Two thin nylon wheels form the sides of a toy quadcopter's cage. Rods between their rims hold them at the right distance and keep table edges out of the propellers. X is measured from the middle between the wheels, in mm.

- Rims: round holes 1.9 across with a small lead-in, in bosses 3.7 across, from X ±23.5 to ±26.5, on one line at both ends.
- The rod fixes the spacing both ways, goes in by hand without tools or glue, and stays in.
- Rolling surface: 1.9 outside the holes' centre line; the rod must not touch it.
- The 28 g craft may fall 1 m with a rod across an edge. Bending is allowed, snapping or springing out is not.
- 1,200,000 a year.

Pushed in by hand and staying in means a snap at each end. Each pin is 1.9 mm, split by a 0.7 mm slit, with barbs 0.3 mm proud on either side. Passing the hole closes the slit by 0.6 mm at the barbs' ledge; toward the tip, where the legs move more, it flares to 1.0 mm. The ledges are square and sit 0.1 mm beyond the rim, so a pull cannot cam them out. PA6 is tough enough for that bend; whether the thin shank survives a fall across an edge is to be tested.

A 2.9 mm flange seats on each boss and sets the spacing. It steps down to a 2.4 mm collar, which gives the fingers a hold, and then to a 1.3 mm shank. The flange reaches 1.45 mm from the centre line, clear of the floor. The rod is moulded lying in the parting plane, slits along the pull, so no slides are needed.

The model, in OpenSCAD:

```openscad
// Cross rod.

$fn = 96;
eps = 0.01;

RIM_FACE = 26.5;
ROD_BOSS_FACE = 23.5;
LEAD_IN = 0.3;
ROD_D = 1.3;
ROD_COLLAR_D = 2.4;
ROD_FLANGE_D = 2.9;
ROD_COLLAR = 4.6;
ROD_FLANGE = 1.2;
ROD_PROUD = 1;
// split pin that snaps through the rim
ROD_PIN_D = 1.9;
ROD_BARB = 0.3;
BARB_PLAY = 0.1;
BARB_LAND = 0.25;
BARB_RAMP = 25;
// as the barbs pass, it closes by 0.6 at their ledge and by 0.86 at the tip
SLIT_ROOT = 0.7;
SLIT_TIP = 1;

pin_r = ROD_PIN_D / 2;
shoulder = ROD_BOSS_FACE;
ledge = RIM_FACE + BARB_PLAY;
tip = RIM_FACE + ROD_PROUD;

// half of the rod's profile: radius, distance from the middle
module half_profile() {
    polygon([
        [0, -eps],
        [0, ledge + eps],
        [pin_r, ledge + eps],
        [pin_r, shoulder],
        [ROD_FLANGE_D / 2, shoulder],
        [ROD_FLANGE_D / 2, shoulder - ROD_FLANGE],
        [ROD_COLLAR_D / 2, shoulder - 2 * ROD_FLANGE],
        [ROD_COLLAR_D / 2, shoulder - ROD_COLLAR],
        [ROD_D / 2, shoulder - ROD_COLLAR - LEAD_IN],
        [ROD_D / 2, -eps]
    ]);
}

// two barbs with a ramp; squeezed together, they pass the round hole
module barbs() {
    ramp = tip - ledge - BARB_LAND;
    translate([ledge, 0, 0])
        rotate([0, 90, 0])
            hull()
                for (y = [-ROD_BARB, ROD_BARB])
                    translate([0, y, 0]) {
                        cylinder(r = pin_r, h = BARB_LAND);
                        translate([0, 0, BARB_LAND])
                            cylinder(r1 = pin_r, r2 = pin_r - ramp * tan(BARB_RAMP), h = ramp);
                    }
}

// the slit flares under the barbs, where the legs move most
module slit() {
    root = shoulder + SLIT_ROOT / 2;
    linear_extrude(height = 2 * ROD_FLANGE_D, center = true) {
        polygon([
            [root, SLIT_ROOT / 2],
            [ledge, SLIT_ROOT / 2],
            [tip, SLIT_TIP / 2],
            [tip + eps, SLIT_TIP / 2],
            [tip + eps, -SLIT_TIP / 2],
            [tip, -SLIT_TIP / 2],
            [ledge, -SLIT_ROOT / 2],
            [root, -SLIT_ROOT / 2]
        ]);
        // turned by half a facet, so that a flat faces the flange
        translate([root, 0])
            rotate(180 / $fn)
                circle(d = SLIT_ROOT);
    }
}

module cross_rod() {
    difference() {
        union() {
            rotate([0, 90, 0])
                rotate_extrude()
                    for (side = [0, 1])
                        mirror([0, side])
                            half_profile();
            for (side = [0, 1])
                mirror([side, 0, 0])
                    barbs();
        }
        for (side = [0, 1])
            mirror([side, 0, 0])
                slit();
    }
}

cross_rod();
```
